The gripping head of a lifting arm turns on a spindle that stands on the arm's last fork. Between the two we want an adapter that lets the whole head come off from above, without opening its swivel.

From the spindle's axis, x ahead:
- Fork below: a flat top with M6 threads at x ±43, y ±31.9.
- Spindle above: a flange of 76 mm with four M6 threads on a 60 mm circle, at 45° to x. Its pilot, 34 mm across, reaches 4 mm down. Lines pass through the middle. The swivel above the flange is 90 mm across, and the head's floor lies 51 mm above the flange's lower face.
- One 5 mm dowel in the spindle, at x = 0, y = 30, reaches down into the fork and sets the angle of both.

Payload and head tilt the joint with about 100 N m. 120 a year, indoors.

Two bolt patterns in one flat plate solve this. Four screws go up from below into the spindle before the head is mounted. Four more go down into the fork, 53.5 mm from the axis. Their countersinks begin 47 mm out, clear of the swivel's radius of 45 mm. A short angled key reaches them under the head's floor, so the head comes off with its swivel closed.

All eight are countersunk: the lower heads must not stand off the fork. In 8 mm of 6061 an M6 countersink takes 3.4 mm and leaves 4.6 mm under the head. The fork supports the plate right under the flange, so it is clamped more than bent. Across the 64 mm pattern, 100 N m pulls each fork screw with about 0.8 kN.

The disc, 160 mm across, is laser-cut. The 34 mm bore is finished on the mill, as it centres the spindle; it also lets the lines through. The dowel's hole runs right through to the fork.

The model, in build123d:

```python
"""Tool disc."""

from collections import namedtuple
from math import cos, hypot, radians, sin, tan
from types import SimpleNamespace as Sizes
from build123d import *

LOWER_ANGLE = 41
UPPER_ANGLE = -4.5
CLEAR = {3: 3.4, 4: 4.5, 5: 5.5, 6: 6.6, 8: 9, 10: 11, 12: 13.5}
CAP_HEAD = {3: 5.5, 4: 7, 5: 8.5, 6: 10, 8: 13, 10: 16, 12: 18}
SUNK = 2.24  # ISO 10642 head over thread
LEAD = 0.5  # lead-in chamfer
SHEET = 1.5
CLOCK_D = 5
CLOCK_IN = 8
BASE = Sizes(name="Base", d=70, D=100, B=13, outside=150, below=17, lip=20, bore=38, pilot=46, flange=116, flange_t=22,
             nut=(2, 83, 92, 12), stop_r=51, stop_at=180, pin=(10, 16, 7), swing=340, middle=-90, bolt=8, circle=130, clock=0, ring="RB7013", km="KM14")
ELBOW = Sizes(name="Elbow", d=50, D=80, B=13, outside=120, below=16, lip=16, bore=30, pilot=38, flange=116, flange_t=15,
              nut=(1.5, 61, 70, 11), stop_r=48, stop_at=90, pin=(10, 20, 5), swing=300, middle=-90, bolt=10, circle=100, clock=45, ring="RB5013", km="KM10")
WRIST = Sizes(name="Head", d=40, D=65, B=10, outside=90, below=13, lip=15, bore=26, pilot=34, flange=76, flange_t=12,
              nut=(1.5, 50, 58, 9), stop_r=31, stop_at=90, pin=(8, 18, 5), swing=200, middle=0, bolt=6, circle=78, clock=45, ring="RB4010", km="KM8")
for swivel in (BASE, ELBOW, WRIST):
    swivel.height = swivel.below + swivel.B + swivel.lip
    swivel.neck = swivel.d + 8
    swivel.top = swivel.height + 1 + swivel.flange_t
    swivel.seal_z = swivel.height - swivel.lip / 2
SPINDLE_DOWEL = (0, -30)
BASE.journal, BASE.buffer_r, ELBOW.journal, ELBOW.buffer_r = 86, 95, 76, 82
RING_T = 8
BUFFER_BLOCK = (34, 22, 20)
FORK_BOLTS, DISC_CIRCLE = (36, 11), 60
LOWER = Sizes(name="Lower", swivel=BASE, bore=100, half=57, ties=89, tie=10, spigot=8, notch=(36, 7), top=27, skirt=-71, floor=-119, corner=10,
              pivot=156, root=0, tip=110, crown=48, boss=24, needle=20, top_bolt=10, top_bolts=(-25, 55),
              tongue=74, dowel=(12, 24, 27), tongue_screws=(-10, 10), roof_end=72, floor_ends=(102, 62), angle=LOWER_ANGLE, low=-13, high=56)
UPPER = Sizes(name="Upper", swivel=ELBOW, bore=80, half=47, ties=72, tie=8, spigot=12, notch=(31, -3), top=11, skirt=-100, floor=-100, corner=3.5,
              pivot=123, root=45, tip=15, crown=48, boss=18, needle=12, top_bolt=6, top_bolts=(-28, 58),
              tongue=58, dowel=(10, 20, 19), tongue_screws=(0,), roof_end=64, floor_ends=(72, 82), angle=UPPER_ANGLE, low=-10, high=52)
PLATE, WASHER, PLAY = 8, 1, 0.1
FORK_BRIDGE, FORK_ENDS = 18, (-35, 65)
for module in (LOWER, UPPER):
    module.cheek = module.half - PLATE  # inner face of the cheeks
    module.shoulder = (FORK_ENDS[1], module.crown - FORK_BRIDGE - 4)
    module.fork = module.cheek - WASHER - PLAY  # outer face of the forks
    module.bar = module.half + 1  # inner face of the parallel bars
    module.channel = module.bar + PLATE + 1  # inner face of the channel
    module.cover = module.channel + SHEET + 0.5  # inner face of the cover
CROSS_W = 29
CON_T = 10
CON_Y = CROSS_W / 2 + PLAY
FORK_GAP = 2 * (CON_Y + CON_T + WASHER + 2 * PLAY)
DISC_D, DISC_T = 160, 8
Z = Vector(0, 0, 1)
SIDES = (1, -1)
Bore = namedtuple("Bore", "kind at along d depth through sink step pitch")


def polar(r, angle):
    return r * cos(radians(angle)), r * sin(radians(angle))


def disc(x, y, d, plane=Plane.XY):
    return plane * Face(Wire.make_circle(d / 2, Plane(origin=(x, y, 0))))


def chamfered(profile):
    """The corners of a turned profile of (radius, z) and (radius, z, chamfer)."""
    out = []
    for before, p, after in zip(profile[-1:] + profile, profile, profile[1:] + profile[:1]):
        for q in (before, after) if len(p) == 3 else ():
            share = p[2] / hypot(q[0] - p[0], q[1] - p[1])
            out.append((p[0] + (q[0] - p[0]) * share, p[1] + (q[1] - p[1]) * share))
        out += [p] * (len(p) == 2)
    return out


def half_section(profile):
    return Face(Wire.make_polygon([(r, 0, z) for r, z in chamfered(profile)]))


def drilled(at, along, d, depth, through=True, sink=0, step=None):
    return Bore("drill", Vector(at), Vector(along), d, depth, through, sink, step, 0)


def clearance(at, along, m, depth, sunk=False, counterbore=0):
    """A hole for a screw of size m: plain, countersunk or counterbored so deep."""
    return drilled(at, along, CLEAR[m], depth, sink=SUNK * m * sunk, step=(CAP_HEAD[m] + 1.5, counterbore) if counterbore else None)


def bored(at, along, d, depth):
    """A milled or bored seat with a flat floor."""
    return Bore("bore", Vector(at), Vector(along), d, depth, True, d + 2 * LEAD, None, 0)


def clock_hole(at, along, depth=0):
    """The dowel's free end goes into it; without a depth it is blind."""
    return drilled(at, along, CLOCK_D + PLAY, depth or CLOCK_IN + 1, bool(depth), CLOCK_D + 3 * LEAD)


def core(hole):
    """Diameter and full depth of the drill that opens a hole."""
    if hole.kind == "tap":
        return round((hole.d - hole.pitch) * 20) / 20, hole.depth + round(2.5 * hole.pitch + 0.4)
    return (round(hole.d) - 0.25, hole.depth + 0.5) if hole.kind == "ream" else (hole.d, hole.depth)


def make_holes(holes):
    """Cuts the holes into the piece that is being built."""
    cutters = []
    for h in holes:
        r, (d, depth) = h.d / 2, core(h)
        mouth = [(h.sink / 2, 0), (r, (h.sink - h.d) / 2)] if h.sink else [(r, 0)]
        if h.step:
            mouth = [(h.step[0] / 2, 0), (h.step[0] / 2, h.step[1]), (r, h.step[1])]
        pilot = [(d / 2, h.depth), (d / 2, depth)] * (h.kind != "drill")
        end = [(0, h.depth)] if h.through else [*pilot, (0, depth + d / 2 / tan(radians(59)))]
        cutter = Solid.revolve(half_section([(0, 0), *mouth, (r, h.depth), *end]), 360, Axis.Z)
        cutters.append(Plane(h.at, z_dir=h.along) * cutter)
    add(cutters, mode=Mode.SUBTRACT)


def spindle_bolts(s):
    if s is WRIST:
        return [polar(DISC_CIRCLE / 2, 45 + 90 * k) for k in range(4)]
    return [(i * FORK_BOLTS[0], j * FORK_BOLTS[1]) for i in SIDES for j in SIDES]


BASE.buffer_z = BASE.height + WASHER + RING_T + BUFFER_BLOCK[2] / 2
ELBOW.buffer_z = ELBOW.height - RING_T - BUFFER_BLOCK[2] / 2


def fork_top_bolts(m):
    return [(x, side * (m.fork + FORK_GAP / 2) / 2) for x in m.top_bolts for side in SIDES]


DISC_DOWEL = (SPINDLE_DOWEL[0], -SPINDLE_DOWEL[1])  # the head's spindle stands upside down
DISC_FORK_HOLES = [clearance((x - UPPER.tip, y, DISC_T), -Z, 6, DISC_T, sunk=True) for x, y in fork_top_bolts(UPPER)]
DISC_SPINDLE_HOLES = [clearance((*p, 0), Z, 6, DISC_T, sunk=True) for p in spindle_bolts(WRIST)]
DISC_HOLES = [*DISC_FORK_HOLES, *DISC_SPINDLE_HOLES, bored((0, 0, DISC_T), -Z, WRIST.pilot, DISC_T), clock_hole((*DISC_DOWEL, DISC_T), -Z, DISC_T)]
face = disc(0, 0, DISC_D)
t = DISC_T
holes = DISC_HOLES

with BuildPart() as plate:
    extrude(face, t, dir=Z)
    make_holes(holes)

result = plate.part
```
